Please design a holder for an M8 inductive sensor, 8 mm across its thread, on the side of a gripper's body. The sensor stands upright, slides in from below against a stop in the body, and is changed by the user. Take the body's flat seat as zero: the sensor's axis is 4.8 mm out from it. The seat is 24 wide and 10.7 high with 3 mm corner radii. In the middle of its lower edge the sensor's way cuts a recess into it, 7.2 wide, 3 high and 1.2 deep. It has two M3 threads, 6.5 mm either side of the sensor's axis and 5 mm above its lower edge, with holes 4.9 deep. The holder must stay on the body when no sensor is fitted, and grip without marking the sensor. Robot motion shakes it. A gripper has three, which makes 900 a year.

I make it a block of acetal, 20 × 10 × 10 mm, with an 8 mm bore 4.8 mm from the seat. Acetal is softer than the sensor's barrel and springs back after each clamping. It is milled and slit on a holding stub, and needs no mould at this number.

A 0.8 mm slit runs from the bore to one side only. The screw on the solid side holds the block to the body at all times. The screw on the slit side closes the bore, and comes tight only on a sensor. Without one it has no tension, and robot motion would in time shake it out of a dry thread. The holding screw loses some of its own tension as the acetal creeps under its head. I therefore set both in weak threadlocker, which fills the body's threads and holds even a screw without tension. Turning a screw breaks its lock, so the user must set the slit-side one afresh each time a sensor is fitted or taken out.

Both are M3 × 12 with their heads sunk 1.4 mm, which leaves 3.4 mm of thread in the 4.9 mm holes. The walls are thin, 0.8 mm behind the bore and 1.2 in front, and the seat's recess leaves the lowest 3 mm of the rear one without backing, so the screws want a light hand.

The model, in CadQuery:

```python
"""Sensor clamp. Its z = 0 bears on the body, its Y is upright. One screw holds it; the other closes the slit, and comes tight only on a sensor."""

import cadquery as cq

EDGE = 0.3  # broken edges
M3_CLEAR = 3.4
SENSOR_X = 32.3
SENSOR_D = 8
CLAMP_BACK, CLAMP_FACE, CLAMP_W, CLAMP_H, CLAMP_R = 27.5, 37.5, 20, 10, 2  # one under each jaw
CLAMP_SCREW_Y = 6.5  # both screws are set in weak threadlocker, the slit-side one afresh at each change of sensor
CLAMP_HEAD_D = 6
CLAMP_SINK = 1.4
CLAMP_SLIT = 0.8

depth, bore = CLAMP_FACE - CLAMP_BACK, SENSOR_X - CLAMP_BACK
sensor = cq.Workplane("XZ", origin=(0, 0, bore)).circle(SENSOR_D / 2).extrude(CLAMP_H, both=True)
slit = cq.Workplane("XY", origin=(-CLAMP_W / 2, 0, bore)).box(CLAMP_W, 2 * CLAMP_H, CLAMP_SLIT)
clamp = (
    cq.Workplane("XY")
    .box(CLAMP_W, CLAMP_H, depth, centered=(True, True, False))
    .edges("|Z")
    .fillet(CLAMP_R)
    .faces(">Z")
    .edges()
    .chamfer(EDGE)
    .faces(">Z")
    .workplane(origin=(0, 0, depth))
    .pushPoints([(-CLAMP_SCREW_Y, 0), (CLAMP_SCREW_Y, 0)])
    .cboreHole(M3_CLEAR, CLAMP_HEAD_D, CLAMP_SINK)
    .cut(sensor.union(slit))
)

result = clamp
```
